Design the lid that permanently closes a toy drone's slide-in battery. Children handle the battery, so the cell must stay enclosed. 200,000 a year.

Datum: rim plane of the ABS case, at the middle of its front edge; y rearward, depths below the rim, in mm.

- Case: outline 22.8 x 48.5, corners R1.4. Walls 1.05 at the sides, 1.2 at the ends.
- Bay roof: 1.2 above the rim; the battery slides under it.
- Cell: top 0.9 below the rim, upper shoulder at y 10.9. It must not slide forward when the battery is pushed home.
- Power socket at the front: 7.6 wide, top 0.8 below the rim.
- Charging socket in the left side: centre y 2.7, 2.6 wide, top 1.25 below the rim. Its window in the case wall is 3.1 wide and open to the rim.

With 1.2 mm between rim and bay roof, the lid can be a 1 mm plate and still slide with 0.2 mm to spare. Its upper edge is bevelled so that it does not catch. It is an ABS injection moulding, because the same plastic as the case allows an ultrasonic weld, which a child cannot undo if it is sound all round. If lid and rim met flat, with no ridge to start the melt, the weld would be patchy and the lid could come off. So the underside has an energy director, a V-shaped ridge 0.3 mm high and 0.35 mm wide at its root, all round over the middle of the case wall. Melted, it spreads to a film of some 0.05 mm, which leaves 0.15 of the 0.2 mm above the lid. Over the power socket, where it meets no wall, the ridge stays whole and hangs 0.5 mm clear.

Low spigots, 0.8 mm deep, locate the lid inside the case for welding. One follows the tail wall. The front pair stands on either side of the power socket.

A cross rib, 14 mm wide and 3 mm deep, stands 0.1 mm ahead of the cell's upper shoulder. It reaches about 2 mm below the cell's top and stops it moving forward. On the left, a small tab drops 1.1 mm into the charging window and closes the gap above the socket. Everything stands on the underside and draws straight, so the mould needs no slide.

CAD program (CadQuery, mm):

```python
"""Battery lid, placed as in the drone: x to the left, y rearward, z up. The case's rim plane is at z = 21.3, its front edge at y = -11."""

import math
import cadquery as cq

WALL = 1
RIB = 1.2
GAP = 0.1  # between the cross rib and the cell
PCB = 0.8
CASE_HALF, CASE_FRONT, CASE_TAIL, CASE_TOP = 11.4, -11, 37.5, 22.3
CASE_RIM = CASE_TOP - WALL
CASE = [(0, CASE_FRONT, 0), (CASE_HALF, CASE_FRONT, 1.4), (CASE_HALF, CASE_TAIL - 0.9, 1.4), (0, CASE_TAIL, 70)]
CASE_INSIDE = [(x and x - 0.05, y - math.copysign(RIB - WALL, y), r) for x, y, r in CASE]  # its walls are 1.05 thick at the sides, 1.2 at the ends
CELL_SIZE, CELL_END, CELL_TERRACE = (20, 35, 9), 31.9, 3  # pouch 902035
CELL_SHOULDER = CELL_END - CELL_SIZE[1] + CELL_TERRACE
CHARGER_Y = -6.2
CHARGER_Z = 16.3
USB_SIZE = (5, 7.5, 2.6)
DIRECTOR_INSET, DIRECTOR_WIDTH, DIRECTOR_HEIGHT, DIRECTOR_FLANK = 0.55, 0.35, 0.3, 28  # over the middle of the case's walls; the flanks leave a crest 0.03 wide


def both(half):
    """A whole outline, anticlockwise, from its left half."""
    left = [p for p in half if p[0] or p[2]]
    return left + [(-p[0], *p[1:]) for p in reversed(left) if p[0]]


def inset(points, by):
    """An anticlockwise convex outline, moved inward."""
    moved = []
    for a, b, c in zip(points[-1:] + points, points, points[1:] + points[:1]):
        u, v = (cq.Vector(q[0] - p[0], q[1] - p[1]).normalized() for p, q in ((a, b), (b, c)))
        shift = cq.Vector(-u.y - v.y, u.x + v.x) * (by / (1 + u.dot(v)))
        moved.append((b[0] + shift.x, b[1] + shift.y, max(b[2] - by, 0.3)))
    return moved


def plan(half, z, by=0):
    """A closed outline at height z, moved inward, each corner rounded by its radius."""
    points = inset(both(half), by)
    corners, turns = [cq.Vector(p[0], p[1]) for p in points], []
    for a, b, c, p in zip(corners[-1:] + corners, corners, corners[1:] + corners[:1], points):
        u, v = (a - b).normalized(), (c - b).normalized()
        angle = u.getAngle(v) / 2
        back = min(p[2] / math.tan(angle), 0.48 * (a - b).Length, 0.48 * (c - b).Length)
        middle = b + (u + v).normalized() * (back * (1 - math.sin(angle)) / math.cos(angle))
        turns.append([(q.x, q.y) for q in (b + u * back, middle, b + v * back)])
    outline = cq.Workplane("XY", origin=(0, 0, z)).moveTo(*turns[-1][2])
    for start, middle, end in turns:
        outline = outline.lineTo(*start).threePointArc(middle, end)
    return outline.close()


def tiers(*plans):
    """A solid with straight flanks through level outlines."""
    return cq.Workplane(obj=cq.Solid.makeLoft([p.val() for p in plans], True))


lid = tiers(plan(CASE, CASE_RIM), plan(CASE, CASE_TOP - 0.4, 0.02), plan(CASE, CASE_TOP, 0.4))
rim = cq.Workplane("XY", origin=(0, 0, CASE_RIM))

# an energy director, all round, starts the ultrasonic weld on the case's rim
flank = DIRECTOR_HEIGHT * math.tan(math.radians(DIRECTOR_FLANK))
outer, inner = DIRECTOR_INSET - DIRECTOR_WIDTH / 2, DIRECTOR_INSET + DIRECTOR_WIDTH / 2
director = tiers(plan(CASE, CASE_RIM, outer), plan(CASE, CASE_RIM - DIRECTOR_HEIGHT, outer + flank)).cut(
    tiers(plan(CASE, CASE_RIM, inner), plan(CASE, CASE_RIM - DIRECTOR_HEIGHT, inner - flank))
)
lid = lid.union(director)

# spigots at both ends locate it for welding
rear_spigot = (
    plan(CASE_INSIDE, CASE_RIM, WALL + 0.05)
    .extrude(-0.8)
    .cut(plan(CASE_INSIDE, CASE_RIM, WALL + RIB).extrude(-0.8))
    .cut(rim.moveTo(-12, CASE_FRONT).rect(24, CELL_END + 0.5 - CASE_FRONT, centered=False).extrude(2, both=True))
)
front_y = CASE_FRONT + 1.5 * RIB + 0.025
front_spigots = rim.pushPoints([(6.8, front_y), (-6.8, front_y)]).rect(4.4, RIB - 0.05).extrude(-0.8)
lid = lid.union(rear_spigot).union(front_spigots)

# a rib stops the cell's upper shoulder
shoulder_rib = (
    cq.Workplane("XY", origin=(0, CELL_SHOULDER - GAP - RIB / 2, CASE_RIM))
    .workplane(invert=True)
    .rect(14, RIB)
    .extrude(CASE_RIM - 18.3, taper=0.6)
)
lid = lid.union(shoulder_rib)

# a tab closes the notch over the charging socket
middle = CHARGER_Y - PCB - USB_SIZE[2] / 2
tab = (
    rim.moveTo(CASE_HALF - WALL, middle - USB_SIZE[2] / 2 + 0.1)
    .rect(WALL - 0.05, USB_SIZE[2] + 0.05, centered=False)
    .extrude(CHARGER_Z + USB_SIZE[1] / 2 + 0.15 - CASE_RIM)
)
lid = lid.union(tab)

result = lid
```
